The hood closes the front half of a robot's body, between its base and a turning shoulder. Sizes in mm; x right, y forward from the waist axis, z from the floor.

- Base: top at 290, half width 174, front at y = 236, corner radius 80.
- Rear half: meets at y = 0 with a 3 wall; half width 162 at z = 450 and 139 at 625.
- Screws: M5, from the front, into standoffs ending at y = 190, x = ±87, z = 320 and 500.
- Fixed plate under the shoulder: top at 612, reaching (±87, 102).
- Turning parts: radius 88 above 612; the shoulder's underside is at 628.
- It comes off forward with the shoulder in place, once the rear half is off, after a 2.5 lift.
- Hand openings in both flanks: 128 x 34 at y = 62, z = 446, rising rearward at 54°. Separate cups carry the lifting load.
- Antenna stub, 9.8, at (-110, 72) on top.
- Warm air must escape. 40 a year.

A curved shell with bosses, rims and a tongue would need a costly mould, and 40 a year do not repay one. It is printed in PA12 with a 3 mm wall and painted.

Getting it off under the shoulder sets the height. The top is at 625, so after the 2.5 mm lift 0.5 mm remains. Half of a 186 mm neck hole is open toward the rear, so the shell draws forward past the turning parts.

Four bosses reach back to the standoffs, the lower ones by about 40 mm, with the screw heads sunk inside them. Two pads stand on the fixed plate and support the top where people lean.

At the joint a tongue, 2.6 mm thick, runs 8 mm under the rear half from z = 545 upward and keeps the edges level. It has only 0.4 mm of play under that half, so the rear half must come off before the hood is lifted. A rim 6 mm wide and 2.5 mm proud stiffens each hand opening. Four slanted slots in each flank, 36 x 8 mm, let the air out, and a 10 mm hole takes the antenna.

The model, in FreeCAD:

```python
"""Hood."""

import FreeCAD as App
import Part
from FreeCAD import Vector

CLEAR = {2.5: 2.9, 3: 3.4, 4: 4.5, 5: 5.5, 6: 6.6, 8: 9}
CELL = 40  # T-slot profile 40 x 40 and 80 x 40, slot 8
POST = 87
SHEAR_T = 3
SHEAR_Z = 300
SHEAR_ROWS = (20, 200)
WAIST_Z = 616
BASE_STEP = 4
WALL, SEAM = 3, 0.5
SKIRT_Z, OUTRIGGER_TOP, TURRET_TOP = 200, 290, 625
SKIRT_ROWS = [(SKIRT_Z, 178, -242, 242, 80), (OUTRIGGER_TOP, 174, -236, 236, 80)]  # z, half width, rear, front, corner
TURRET_ROWS = [SKIRT_ROWS[1], (370, 169, -220, 231, 79), (450, 162, -203, 219, 76), (520, 155, -187, 202, 73), (580, 147, -172, 177, 70), (TURRET_TOP, 139, -161, 140, 66)]
TURRET_EDGE, NECK_D = 8, 186
LAP, LAP_Z, HOOD_PAD = 8, 545, (POST, 102)  # hood and rear panel part at the waist axis and slide out from under the shoulder
VENTS, VENT_Z, VENT, VENT_LEAN = {"hood": (130, 111, 92, 73), "rear": (-106, -125)}, 350, (36, 8), 115
GRIP_AT, GRIP, GRIP_LEAN = (62, 446), (128, 34), 126
GRIP_RIM = (6, 2.5)
HOOD_FEET = 80  # standoffs from the front posts
ANTENNA_AT = (-110, 72)
UP, DOWN = Vector(0, 0, 1), Vector(0, 0, -1)


def drill(shape, places, d, depth, direction=DOWN):
    return shape.cut([Part.makeCylinder(d / 2, depth, place, direction) for place in places])


def rounded_rectangle(width, height, corner, centre=Vector(0, 0, 0)):
    x, y = width / 2 - corner, height / 2 - corner
    arcs = [
        Part.makeCircle(corner, centre + Vector(i * x, j * y, 0), UP, start, start + 90)
        for i, j, start in ((1, 1, 0), (-1, 1, 90), (-1, -1, 180), (1, -1, 270))
    ]
    edges = []
    for arc, following in zip(arcs, arcs[1:] + arcs[:1]):
        line = Part.makeLine(arc.valueAt(arc.LastParameter), following.valueAt(following.FirstParameter))
        edges += [arc, line]
    return Part.Wire(edges)


def section_of(row, inset):
    z, half, rear, front, corner = row
    return rounded_rectangle(2 * (half - inset), front - rear - 2 * inset, corner - inset, Vector(0, (rear + front) / 2, z))


def turret_body(inset=0):
    body = Part.makeLoft([section_of(row, inset) for row in TURRET_ROWS], True, False, False, 8)
    if inset > 0:
        body = body.cut(Part.makeBox(400, 600, 50, Vector(-200, -300, TURRET_TOP - inset)))
    if inset >= 0:
        top = max(body.Faces, key=lambda face: face.CenterOfMass.z)
        body = body.makeFillet(TURRET_EDGE - inset, top.Edges)
    return body


def flank_slot(at, size, lean, corner):
    """A rounded slot through both flanks, at (y, z)."""
    slot = Part.Face(rounded_rectangle(*size, corner))
    turn = App.Rotation(Vector(1, 1, 1), 120) * App.Rotation(Vector(0, 0, 1), lean)
    slot.Placement = App.Placement(Vector(-200, *at), turn)
    return slot.extrude(Vector(400, 0, 0))


def hood_places(out):
    return [Vector(x, POST + CELL / 2 + SHEAR_T + HOOD_FEET + out, SHEAR_Z + z) for x in (-POST, POST) for z in SHEAR_ROWS]


def turret_half(side, places, seat, vents):
    """The turret's shell ahead of the waist axis (side 1) or behind it, with its screw bosses, vents and two pads on the arm base."""
    outward, inward = Vector(0, side, 0), Vector(0, -side, 0)
    bosses = [Part.makeCylinder(8.5, 60, place, outward) for place in places(0)]
    pads = [Part.makeCylinder(5, 20, Vector(x * HOOD_PAD[0], side * HOOD_PAD[1], WAIST_Z - BASE_STEP)) for x in (-1, 1)]
    inner = Part.makeCompound(bosses + pads).common(turret_body(1))
    half = turret_body().cut(turret_body(WALL)).fuse(inner)
    half = half.common(Part.makeBox(400, 300 - SEAM / 2, 400, Vector(-200, min(side * SEAM / 2, side * 300), 250)))
    half = drill(half, places(60), 11, 60 - seat, inward)
    half = drill(half, places(60), CLEAR[5], 60, inward)
    half = drill(half, [Vector(0, 0, TURRET_TOP)], NECK_D, 20)
    return half.cut([flank_slot((y, VENT_Z), VENT, VENT_LEAN, 3) for y in vents])


def hood_lap():
    """A tongue under the rear panel's edge."""
    tongues = [
        turret_body(inset).common(Part.makeBox(400, end - start, 100, Vector(-200, start, LAP_Z)))
        for inset, start, end in ((WALL - 1, SEAM / 2, LAP), (WALL + 0.4, -LAP, 1))
    ]
    lap = tongues[0].fuse(tongues[1]).removeSplitter()
    lap = lap.cut(turret_body(2 * WALL))
    return drill(lap, [Vector(0, 0, TURRET_TOP)], NECK_D + 6, 20)


def grip_rims():
    rims = flank_slot(GRIP_AT, [size + 2 * GRIP_RIM[0] for size in GRIP], GRIP_LEAN, 8 + GRIP_RIM[0])
    return rims.common(turret_body(-GRIP_RIM[1])).cut(turret_body(1))


hood = turret_half(1, hood_places, WALL, VENTS["hood"])
hood = hood.fuse(hood_lap()).fuse(grip_rims()).removeSplitter()
hood = hood.cut(flank_slot(GRIP_AT, GRIP, GRIP_LEAN, 8))
hood = drill(hood, [Vector(*ANTENNA_AT, TURRET_TOP)], 10, 2 * WALL)

result = hood.removeSplitter()
Part.show(result)
```
